Needed: the part that hangs a servomotor inside a robot's base and lets its belt be tensioned. 1,500 a year.

The datum is the motor's axis, shaft up, with x pointing away from the gear that it drives.

- Motor: 1.2 kg, 60 mm square flange, Ø50 pilot 2 mm high, four M5 threads on a 70 mm circle at 45°.
- Gear axis: at x = −53.5 mm. The belt pulls toward it with up to 209 N, 14.5 mm above the motor's flange. At peak torque one strand carries all of that, 16 mm off the motor's axis.
- The base casting has four bosses facing down, tapped M4, at (−19, ±56) and (0, ±38). Their height will be milled to suit the part.
- The motor must shift by 1 mm each way along x.
- The casting's wall is a cylinder of 93 mm radius about the gear's axis.
- The fitter works from below, through the open base. The opening is round, 174 mm across, about the gear's axis.

Everything this part joins lies in two parallel faces, so a flat plate will do. I have it laser-cut from 3 mm steel and zinc-plated: one cut gives all holes and the outline, with no bending or milling.

The body is 63 mm square, 1.5 mm beyond the motor's flange all round. Its farthest corner lies 88 mm from the gear's axis, inside the 93 mm wall. The opening below has a radius of only 87 mm, so the fitter brings the motor up 3.5 mm nearer to the gear's axis, and moves it out once the plate is inside. A Ø50.3 hole centres the motor by its pilot, and four 5.5 mm holes take its screws.

Four ears, 12 mm wide, reach out to the bosses. Each has a slot for an M4 screw with 2 mm of travel along x, so the motor slides straight away from the gear as the belt is drawn tight. The screws then hold it by friction; 209 N shared by four is 52 N each. With two ears on either side of the belt's line, the pull doesn't twist the plate in its plane while the motor rests. At peak torque it does, by 209 N × 16 mm = 3.3 Nm, which adds 20 N at an outer screw: 72 N in all. An M4 screw that clamps with only 2 kN holds 240 N at a friction of 0.12.

CAD program (FreeCAD, mm):

```python
"""J1 motor plate."""

import math
import FreeCAD as App
import Part
from FreeCAD import Vector

CLEAR = {2: 2.4, 3: 3.4, 4: 4.5, 5: 5.5, 6: 6.6}
THICK_SHEET = 3.04

# The motor
frame = 60
pilot = 50
bolt_circle, bolt_count, bolt_d, bolt_start = 70, 4, 5, 45

# The plate, about its motor's axis
thickness = THICK_SHEET
screw = 4
ears = [(-19, 56), (0, 38), (-19, -56), (0, -38)]
slots = 0  # the angle at which it slides to tension the belt
PLATE_RIM, SLOT_TRAVEL = 1.5, 2


def polar(radius, angle):
    return radius * math.cos(math.radians(angle)), radius * math.sin(math.radians(angle))


def slot(start, end, width):
    """A solid slot as thick as the plate, with its round ends centred on start and end."""
    along = (end - start).normalize() * (width / 2)
    across = Vector(-along.y, along.x, 0)
    outline = Part.Wire([
        Part.LineSegment(start + across, end + across).toShape(),
        Part.Arc(end + across, end + along, end - across).toShape(),
        Part.LineSegment(end - across, start - across).toShape(),
        Part.Arc(start - across, start - along, start + across).toShape(),
    ])
    return Part.Face(outline).extrude(Vector(0, 0, thickness))


ear = 2 * screw + 4
side = frame + 2 * PLATE_RIM

body = Part.makeBox(side, side, thickness, Vector(-side / 2, -side / 2, 0))
corners = [e for e in body.Edges if abs(e.BoundBox.ZLength - thickness) < 0.01]
body = body.makeFillet(side / 7, corners)

lugs = []
holes = [Part.makeCylinder(pilot / 2 + 0.15, thickness)]
travel = Vector(*polar(SLOT_TRAVEL / 2, slots), 0)
for x, y in ears:
    root = [max(min(c, side / 2 - ear), ear - side / 2) for c in (x, y)]
    at = Vector(x, y, 0)
    lugs.append(slot(Vector(*root, 0), at, ear))
    holes.append(slot(at - travel, at + travel, CLEAR[screw]))

for k in range(bolt_count):
    at = Vector(*polar(bolt_circle / 2, bolt_start + 360 * k / bolt_count), 0)
    holes.append(Part.makeCylinder(CLEAR[bolt_d] / 2, thickness, at))

result = body.multiFuse(lugs).removeSplitter().cut(holes)
Part.show(result)
```
